A toothed pulley passes a wrist motor's 6 N m, 18 N m at the peak, to a hollow drive tube at up to 2,900 rpm. Distances run forward from one plane along the tube's axis.

The belt is HTD 8M, 20 mm wide, with 64 teeth. It lies from 1 to 21 mm and runs 1:1 over a centre distance of 144 mm. The motor's pulley guides its rear edge; yours guides the front.

Another pulley starts at 26 mm and turns separately. Yours runs inside it on two ball bearings: 35 x 55 x 10 from 26 mm, and 30 x 42 x 7 from 51 mm. The tube plugs in from the front without tools. It has an external involute spline of 30 teeth, module 0.8 and pressure angle 20°, from 37 to 59 mm. From behind, a separately turning coupling reaches in, 32 mm thick up to 13 mm and 24 mm thick up to 30 mm.

1,500 a year, in a dry housing.

A 64-tooth belt over 144 mm leaves 64 − 2 × 144 / 8 = 28 teeth for each pulley. That gives an outside of 69.9 mm, and the peak torque pulls with about 18 / 0.0357 = 505 N.

C45 is turned in one piece with the hub, so teeth, bearing seats and spline share an axis. The toothed face is 22 mm wide. A single 78 mm flange at its front holds the belt and stays 2 mm clear of the next pulley. A hob would run into this flange, so the grooves are milled from the rear with a 5 mm end mill that stands along the axis; their roots are 5.3 mm wide.

The hub steps down forward, from a 40 mm shoulder to ground seats of 35 and 30 mm with 33 mm between them. The larger bearing slides over the smaller steps, and each is tight only on its own seat.

Inside, bores of 36 and 27 mm clear the coupling by 2 and 1.5 mm. Then comes the broached spline, which engages over 18 mm. A 3 mm cone at its mouth leads the tube in. The wall over the spline's teeth is about 2 mm.

CAD program (CadQuery, mm):

```python
"""A5 pulley."""

import math
import cadquery as cq

TIGHT = 0.011
LEAD = 0.5  # lead-in chamfer


def polar(r, angle):
    return r * math.cos(math.radians(angle)), r * math.sin(math.radians(angle))


PRESSURE = math.radians(20)
BACKLASH = 0.02
SPLINE_MODULE, SPLINE_TEETH = 0.8, 30
SPLINE_PLAY = 0.015
SPLINE_BORE = round(SPLINE_MODULE * (SPLINE_TEETH - 1), 1)


def flank(module, teeth, count=5, dedendum=1.25):
    """One flank from root to tip, as (radius, angle from the tooth's middle in radians)."""
    def involute(angle):
        return math.tan(angle) - angle

    pitch = module * teeth / 2
    base, root, tip = pitch * math.cos(PRESSURE), pitch - module * dedendum, pitch + module
    half = module * (math.pi / 2 - BACKLASH) / (2 * pitch) + involute(PRESSURE)
    radii = [root + (tip - root) * k / (count - 1) for k in range(count)]
    return [(r, half - involute(math.acos(base / r))) for r in radii]


def spline_corners():
    """The outline of the broach for a splined hub."""
    side = [(r, a + SPLINE_PLAY / r) for r, a in flank(SPLINE_MODULE, SPLINE_TEETH, 4, 0.5)]
    side = [(side[0][0] - 0.1, side[0][1]), *side, (side[-1][0] + 0.15, 0)]
    return [
        polar(r, 360 * k / SPLINE_TEETH + way * math.degrees(a))
        for k in range(SPLINE_TEETH)
        for way, points in ((-1, side), (1, side[-2::-1]))
        for r, a in points
    ]


BELT_PITCH = 8
PULLEY_TEETH = 28
BELT_LAND = 0.7
GROOVE_ROOT, GROOVE_TIP, GROOVE_DEEP, GROOVE_FLARE = 2.65, 1, 3.6, 5.3  # ISO 13050, H8M: two radii, the depth, and the degrees of each flank
PULLEY_PITCH = BELT_PITCH * PULLEY_TEETH / math.pi
PULLEY, PULLEY_FACE, PULLEY_FLANGE = round(PULLEY_PITCH - 2 * BELT_LAND, 1), 22, 78
BELT_STEP = 26
MOUTH = (1.8, 3)

# (radius, z) corners
OUTSIDE = [
    (PULLEY / 2 - LEAD, 0),
    (PULLEY / 2, LEAD),
    (PULLEY / 2, PULLEY_FACE),
    (PULLEY_FLANGE / 2 - LEAD, PULLEY_FACE),
    (PULLEY_FLANGE / 2, PULLEY_FACE + LEAD),
    (PULLEY_FLANGE / 2, 24 - LEAD),
    (PULLEY_FLANGE / 2 - LEAD, 24),
    (20, 24),
    (20, BELT_STEP - LEAD),
    (20 - LEAD, BELT_STEP),
    ((35 + TIGHT) / 2, BELT_STEP),
    ((35 + TIGHT) / 2, 37 - LEAD),
    ((35 + TIGHT) / 2 - LEAD, 37),
    (16.5, 37),
    (16.5, 51 - LEAD),
    (16.5 - LEAD, 51),
    ((30 + TIGHT) / 2, 51),
    ((30 + TIGHT) / 2, 58 - LEAD),
    ((30 + TIGHT) / 2 - LEAD, 58),
]
INSIDE = [
    (18 + LEAD, 0),
    (18, LEAD),
    (18, 16),
    (13.5 + LEAD, 16),
    (13.5, 16 + LEAD),
    (13.5, 33),
    (SPLINE_BORE / 2 + LEAD, 33),
    (SPLINE_BORE / 2, 33 + LEAD),
    (SPLINE_BORE / 2, 58 - MOUTH[1]),
    (SPLINE_BORE / 2 + MOUTH[0], 58),
]


def pulley_groove():
    """One side of the groove on +x: the centre of its root, the normal of its flank, and the centre of the radius at the tooth's tip."""
    root = cq.Vector(PULLEY / 2 - GROOVE_DEEP + GROOVE_ROOT, 0)
    along, normal = cq.Vector(*polar(1, GROOVE_FLARE)), cq.Vector(*polar(1, 90 + GROOVE_FLARE))
    start = root + normal * (GROOVE_ROOT + GROOVE_TIP)
    reach = math.sqrt((PULLEY / 2 - GROOVE_TIP) ** 2 - start.dot(normal) ** 2) - start.dot(along)
    return root, normal, start + along * reach


root, normal, tip = pulley_groove()
rim = tip.normalized() * (PULLEY / 2)
flank_start = root + normal * GROOVE_ROOT
flank_end = tip - normal * GROOVE_TIP
tip_middle = tip + (tip.normalized() - normal).normalized() * GROOVE_TIP

groove = (
    cq.Workplane("XY")
    .moveTo(rim.x, -rim.y)
    .threePointArc((tip_middle.x, -tip_middle.y), (flank_end.x, -flank_end.y))
    .lineTo(flank_start.x, -flank_start.y)
    .threePointArc((root.x - GROOVE_ROOT, 0), (flank_start.x, flank_start.y))
    .lineTo(flank_end.x, flank_end.y)
    .threePointArc((tip_middle.x, tip_middle.y), (rim.x, rim.y))
    .lineTo(rim.x + 1, rim.y)
    .lineTo(rim.x + 1, -rim.y)
    .close()
    .extrude(PULLEY_FACE)
)
grooves = (
    cq.Workplane("XY")
    .polarArray(0, 0, 360, PULLEY_TEETH)
    .eachpoint(lambda loc: groove.val().moved(loc))
)
broach = (
    cq.Workplane("XY", origin=(0, 0, 33))
    .polyline(spline_corners())
    .close()
    .extrude(58 - 33)
)

wheel = (
    cq.Workplane("XZ")
    .polyline(OUTSIDE + INSIDE[::-1])
    .close()
    .revolve(360, (0, 0, 0), (0, 1, 0))
    .cut(grooves)
    .cut(broach)
)

result = wheel
```
